A small DC motor drives the first wheel of a servo through this pinion, at up to 16,500 rpm and 3.6 mN m. The motor shaft is 1.5 mm, with a straight knurl 1.58 mm over its crests from 1.4 to 3.4 mm above the motor's front face. The mating wheel is moulded nylon with 50 teeth of module 0.3, 20° pressure angle and 15.4 mm tip diameter. It turns 8.85 mm away and occupies 1.7 to 2.9 mm above the same face. The motor's bearing boss ends at 1.2 mm and a fixed ceiling lies at 3.7 mm. With the pinion on, the motor enters through a 4.6 mm hole. The stage should reduce by about 5.5:1, in grease. Our finest hob is module 0.3, and we need 100,000 a year.

Fifty teeth at 5.5:1 call for nine on the pinion. So few teeth would be badly undercut at standard proportions, so I shift them outward by 0.35 module. The tip diameter becomes 3.5 mm, which still passes the 4.6 mm hole.

Free-cutting brass suits the sequence: turn, drill and ream the bar, part off, hob on an arbor, then tumble off the burrs. At 3.6 mN m the tooth force is only 3.6 / 1.35 = 2.7 N, so steel isn't needed.

A plain 1.5 mm bore would be too tight for the 1.58 mm knurl. The 0.08 mm of interference could stretch it by up to 0.08 / 1.5 = 5.3%, where brass yields at about 0.3%, and only about 0.33 mm of metal would be left between bore and tooth root: the pinion could split there, or swell and spoil the mesh. So the bore is reamed to 1.55 mm, +0.01/0. That leaves 0.02 to 0.03 mm for the knurl's crests to bite into and about 0.31 mm of metal. Even if the ring swelled by all of the 0.03 mm, it would stretch by 0.03 / 1.55 = 1.9%, which is past yield but well short of where this brass breaks; its teeth would move out by 0.015 mm and take only 2 x 0.015 x tan 20° = 0.011 mm of the mesh's 0.07 mm backlash. The grip has only 3.6 / 0.775 = 4.6 N to hold, so it still needs no key or adhesive. The pinion is 2 mm long. That covers the wheel's 1.2 mm face with 0.3 mm over below and 0.5 mm above, and stays clear of both boss and ceiling.

CAD program (CadQuery, mm):

```python
"""Motor pinion. z = 0 is its lower end, 1.4 mm above the motor's front face."""

import cadquery as cq
from math import acos, cos, pi, radians, sin, tan

MODULE = 0.3                                # module 0.3 is the finest hob
PINION_TEETH = 9
CENTRES = 8.85
SHIFT = 0.35
PINION_TIP, WHEEL_TIP = 3.5, 15.4
PRESSURE_ANGLE = 20
ROOT_ROUND, ROOT_PLAY = 0.35, 0.22          # least height of the round between two teeth, and room under a tip, in modules
SHAFT_D = 1.5
PINION_L = 2
PINION_BORE = SHAFT_D + 0.05                # reamed +0.01/0; the knurl, 1.58 over its crests, bites into it


def polar(r, angle):
    return r * cos(angle), r * sin(angle)


def involute(angle):
    return tan(angle) - angle


def gear(module, teeth, shift, tip, root):
    """The outline of an involute spur gear between the radii of root and tip, with round roots and a tooth on +x."""
    alpha, pitch = radians(PRESSURE_ANGLE), module * teeth / 2
    base = pitch * cos(alpha)
    start = max(base, root + ROOT_ROUND * module)

    def half(r):
        return module * (pi / 2 + 2 * shift * tan(alpha)) / (2 * pitch) + involute(alpha) - involute(acos(min(base / r, 1)))

    middle = start + 0.4 * (tip - start)
    gap = 2 * pi / teeth
    wheel = cq.Workplane("XY").moveTo(*polar(start, -half(start)))
    for k in range(teeth):
        a = k * gap
        wheel = (
            wheel
            .threePointArc(polar(middle, a - half(middle)), polar(tip, a - half(tip)))
            .threePointArc(polar(tip, a), polar(tip, a + half(tip)))
            .threePointArc(polar(middle, a + half(middle)), polar(start, a + half(start)))
            .threePointArc(polar(root, a + gap / 2), polar(start, a + gap - half(start)))
        )
    return wheel.close()


root = CENTRES - WHEEL_TIP / 2 - ROOT_PLAY * MODULE

result = (
    gear(MODULE, PINION_TEETH, SHIFT, PINION_TIP / 2, root)
    .extrude(PINION_L)
    .faces(">Z").workplane(origin=(0, 0, PINION_L))
    .hole(PINION_BORE)
)
```
